- Job: front skin of a lobby robot's column, between its base and its card desk.
- Datum: the upright axis, heights from the floor.
- Rear shell: meets it at the axis plane with a 1 mm seam. Half widths there: 214 at 292 high, 184 at 382, 155 at 562, 149 at 742, 144 at 922.
- Below: an open slot up to 292 for a laser scanner, whose 46 mm round cap rises to 300, centred 190 ahead of the axis. Keep drips off it.
- Above: the card desk starts at 940 in front. Its lower edge falls 1 degree toward the rear, to 937.5 at the axis plane.
- In front: a separate panel 247 wide with a rounded foot at 497, a 6 mm light strip on each side of it, and a hollow below it down to 426.
- Fixing: steel tabs bonded inside its flanks at 600 and 905 are screwed to the frame. Strips bonded inside its rim take the rear shell's screws.
- Stay within 255 of the axis.
- Pushes of 40 N, disinfectant. 200 a year.

A skin 645 mm high at 200 a year suits vacuum forming: one single-sided tool instead of an injection mould. I take ABS with a finished wall of 3 mm. Skin and tool ends have about twice the area that the sheet covers, so the sheet starts at 6 mm. The tool pulls forward, so the upper flanks lean in by about 2 degrees toward the front.

The rim follows the rear shell's widths and stops 0.5 mm short of the axis plane, half the seam. The shell runs from 292 mm, the top of the scanner's slot, to 937 mm. That leaves 0.5 mm under the card desk at the axis plane, and 1.5 mm at the front of the desk's flanks.

The scanner's cap stands further out than the column there. A visor of 62 mm radius grows from the skin over it and reaches 240 mm ahead of the axis. Its top falls forward at 29 degrees, so liquid runs off in front. A 12 mm blend joins it to the column, which also spares the sheet a sharp corner to thin in.

The front is routed out in a U after forming. It starts at 426 mm and opens to 261 mm: the panel, two light strips and their gaps.

The part in FreeCAD (millimetres):

```python
"""Front shell."""

import math
import FreeCAD as App
import Part
from FreeCAD import Vector

WALL = 3  # large formed covers
SEAM = 1
SLOT_Z, SLOT_TOP = 263, 292  # the scanner's slot
HOOD_Y, HOOD_R, HOOD_Z, HOOD_SLOPE, HOOD_EDGE, HOOD_BLEND = -178, 62, 320, 29, 14, 12
COLUMN = [
    (202, 254, 254, 254, 2.0, 0),
    (292, 214, 214, 214, 2.0, 0),
    (382, 184, 183, 185, 2.15, 0),
    (472, 165, 160, 165, 2.45, 0),
    (562, 155, 146, 152, 2.8, 0),
    (652, 151, 139, 144, 3.1, 0),
    (742, 149, 136, 139, 3.3, 0),
    (832, 147, 135, 136, 3.4, 0),
    (922, 144, 134, 134, 3.4, 0),
    (1012, 140, 133, 133, 3.4, 0),
    (1102, 136, 132, 132, 3.4, 0),
    (1192, 132, 131, 131, 3.4, 5),
    (1282, 129, 131, 131, 3.4, 24),
    (1372, 127, 131, 131, 3.4, 66),
    (1462, 126, 131, 131, 3.4, 135),
    (1552, 126, 131, 131, 3.4, 205),
]
COLUMN_DRAFT = 1.4  # degrees for each step of fullness over a circle
FRONT_ROWS = 13  # rows that the front half uses
WAIST_Z = 937  # the shell's top
OPENING_U = (426, ((200, 14), (68, 62), (1100, 14)))


def tan(degrees):
    return math.tan(math.radians(degrees))


def keep(shape, x=(-400, 400), y=(-400, 400), z=(0, 1600)):
    """Trims the shape to a box between limits."""
    box = Part.makeBox(x[1] - x[0], y[1] - y[0], z[1] - z[0], Vector(x[0], y[0], z[0]))
    return shape.common(box).removeSplitter()


def u_prism(shape, top=1000):
    bottom, arcs = shape
    at, heading = Vector(0, -20, bottom), 0
    right = []
    for radius, angle in arcs:
        a = math.radians(heading)
        centre = at + Vector(-math.sin(a), 0, math.cos(a)) * radius
        a = math.radians(heading + angle / 2)
        middle = centre + Vector(math.sin(a), 0, -math.cos(a)) * radius
        a = math.radians(heading + angle)
        end = centre + Vector(math.sin(a), 0, -math.cos(a)) * radius
        right.append(Part.Arc(at, middle, end).toShape())
        at, heading = end, heading + angle
    # the last arc ends upright when the angles add up to 90
    corner = Vector(at.x + (top - at.z) / tan(heading), -20, top)
    right.append(Part.LineSegment(at, corner).toShape())
    across = Part.LineSegment(corner, Vector(-corner.x, -20, top)).toShape()
    left = [edge.mirror(Vector(0, 0, 0), Vector(1, 0, 0)) for edge in reversed(right)]
    outline = Part.Face(Part.Wire(right + [across] + left))
    return outline.extrude(Vector(0, -260, 0))


def column_row(row, steps=20):
    """Points round the front half of a row, running on past the parting."""
    z, half, depth, _, n, lean = row
    draft = tan(COLUMN_DRAFT * (n - 2))
    points = []
    for k in range(steps + 1):
        c, s = math.cos(math.pi * k / steps), abs(math.sin(math.pi * k / steps))
        r = (abs(c) ** n + s**n) ** (-1 / n)
        points.append(Vector((half - draft * depth * r * s) * r * c, -depth * r * s - lean, z))
    return [points[0] * 2 - points[1], *points, points[-1] * 2 - points[-2]]


def column(inset=0):
    """The front half of the column as one loft, inset from the skin by an even wall."""
    rows = [column_row(row) for row in COLUMN[:FRONT_ROWS]]
    sections = []
    for j, row in enumerate(rows):
        points = []
        for k, point in enumerate(row):
            along = row[min(k + 1, len(row) - 1)] - row[max(k - 1, 0)]
            up = rows[min(j + 1, len(rows) - 1)][k] - rows[max(j - 1, 0)][k]
            normal = up.cross(along)
            normal.normalize()
            points.append(point - Vector(normal.x, normal.y, 0) * (inset / (1 - normal.z**2)))
        curve = Part.BSplineCurve()
        curve.interpolate(Points=points, Parameters=[float(k) for k in range(len(points))])
        chord = Part.LineSegment(points[-1], points[0])
        sections.append(Part.Wire([curve.toShape(), chord.toShape()]))
    return Part.makeLoft(sections, True, False, False, 8)


def hood(inset):
    body = Part.makeCylinder(HOOD_R - inset, 160, Vector(0, HOOD_Y, SLOT_Z - 20))
    above = Part.makeBox(400, 400, 200, Vector(-200, -200, -inset))
    top = App.Placement(Vector(0, HOOD_Y - HOOD_R, HOOD_Z), App.Rotation(Vector(1, 0, 0), HOOD_SLOPE))
    body = body.cut(above.transformed(top.toMatrix()))
    top_face = max(body.Faces, key=lambda f: f.CenterOfMass.z)
    return body.makeFillet(HOOD_EDGE - inset, top_face.Edges)


def front_body(inset):
    body = column(inset).fuse(hood(inset)).removeSplitter()
    body = keep(body, z=(SLOT_Z, 1600))
    skin = max(body.Faces, key=lambda f: f.Area)
    edges = [
        e for e in skin.Edges
        if e.CenterOfMass.y < HOOD_Y and e.CenterOfMass.z > SLOT_TOP and abs(e.CenterOfMass.x) < HOOD_R
    ]
    return body.makeFillet(HOOD_BLEND + inset, edges)


def formed(body, wall, **limits):
    """A cover as it leaves the forming tool, with its rim trimmed."""
    return keep(body(0).cut(body(wall)), **limits)


shell = formed(front_body, WALL, y=(-300, -SEAM / 2), z=(SLOT_TOP, WAIST_Z))
shell = shell.cut(u_prism(OPENING_U)).removeSplitter()

result = shell
Part.show(result)
```
